The iron core of a small motor's armature is built up from identical sheets to a length of 27.5 mm. Design the sheet.

- It turns at up to 5,500 rpm in a four-pole field, so its flux alternates at about 184 Hz.
- The poles' bore is 26 mm; the air gap should be 0.4 to 0.6 mm.
- The shaft has a knurl, 5.2 mm over its crests, that must grip the core without a key.
- The commutator has ten bars, one for each slot.
- Each slot takes 80 enamelled wires of 0.315 mm, laid in through its mouth by a flyer, after a 0.25 mm insulating coat.
- The core must hold together as one piece before it meets the shaft.
- 200,000 cores a year.

At 184 Hz eddy currents count, so the sheet is 0.5 mm electrical steel M400-50A, varnished on both faces; 55 make the core. That is 11 million a year, work for a progressive die whose last station stacks them.

The outside is 25 mm, for a 0.5 mm gap. The bore is 5.1 mm, 0.1 tight on the knurl.

Ten teeth, 2.2 mm wide and parallel, carry even flux along their length and leave wedge-shaped slots between radii 5.6 and 11.1. Each slot is about 16.3 mm². The copper takes 80 × 0.078 = 6.2 mm², or 38%, which is tight once the coat is in. The 1.6 mm mouth still leaves 1.1 mm for the wire after coating. Slot corners are rounded 0.5 mm.

Five half-sheared pegs, 1.2 mm across and 0.3 high, lock each sheet into the next. They sit behind teeth at radius 4.4, with 1.25 mm of steel to the bore. With pegs on all 55 sheets, the die would also lock each core to the one before it. The first sheet of every core therefore has five 1.2 mm holes in place of its pegs, made by punches that come in on every 55th stroke. The second sheet's pegs grip in these holes, and at 0.3 mm they end 0.2 mm short of the far face. The program below ends in the pegged sheet, of which a core takes 54, and builds the first one as `first_sheet`.

The part in FreeCAD (millimetres):

```python
"""Lamination."""

import FreeCAD as App
import Part
from FreeCAD import Vector
from math import cos, pi, radians, sin, tan

PRESS = 0.1
KNURL_D = 5.2
STACK_D = 25
LAMINATION = 0.5
SLOTS = 10
TOOTH_W = 2.2
SLOT_FLOOR = 5.6
SLOT_TOP = 11.1
SLOT_MOUTH = 1.6
SLOT_CORNER = 0.5
PEGS, PEG_D, PEG_H, PEG_R = 5, 1.2, 0.3, 4.4


def polar(r, angle):
    return Vector(r * cos(radians(angle)), r * sin(radians(angle)), 0)


def slot_outline():
    """The corners of a winding slot on +x, between parallel teeth."""
    half = lambda x: x * tan(pi / SLOTS) - TOOTH_W / 2 / cos(pi / SLOTS)
    floor, top = SLOT_FLOOR, SLOT_TOP
    upper = [
        (floor, half(floor)),
        (top - 0.5, half(top - 0.5)),
        (top, SLOT_MOUTH / 2),
        (STACK_D / 2 + 0.6, SLOT_MOUTH / 2),
    ]
    return [Vector(x, -y, 0) for x, y in upper] + [Vector(x, y, 0) for x, y in upper[::-1]]


def peg_places():
    return [polar(PEG_R, 180 / SLOTS + 360 * k / PEGS) for k in range(PEGS)]


def lamination_blank():
    corners = slot_outline()
    outline = Part.Face(Part.makePolygon(corners + corners[:1]))
    slot = outline.extrude(Vector(0, 0, LAMINATION))
    upright = [e for e in slot.Edges if e.BoundBox.ZLength > LAMINATION / 2]
    slot = slot.makeFillet(SLOT_CORNER, upright)
    disc = Part.makeCylinder(STACK_D / 2, LAMINATION)
    bore = Part.makeCylinder((KNURL_D - PRESS) / 2, LAMINATION)
    slots = [slot.rotated(Vector(0, 0, 0), Vector(0, 0, 1), 360 * k / SLOTS) for k in range(SLOTS)]
    return disc.cut([bore] + slots)


# Each core's first sheet has holes in place of pegs, so that the die doesn't lock it to the core before

# The strip comes varnished on both faces. Half-sheared pegs interlock the stack in the die
pegs = [Part.makeCylinder(PEG_D / 2, PEG_H, p + Vector(0, 0, LAMINATION)) for p in peg_places()]
recesses = [Part.makeCylinder(PEG_D / 2, PEG_H, p) for p in peg_places()]
result = lamination_blank().cut(recesses).fuse(pegs).removeSplitter()
Part.show(result)
```
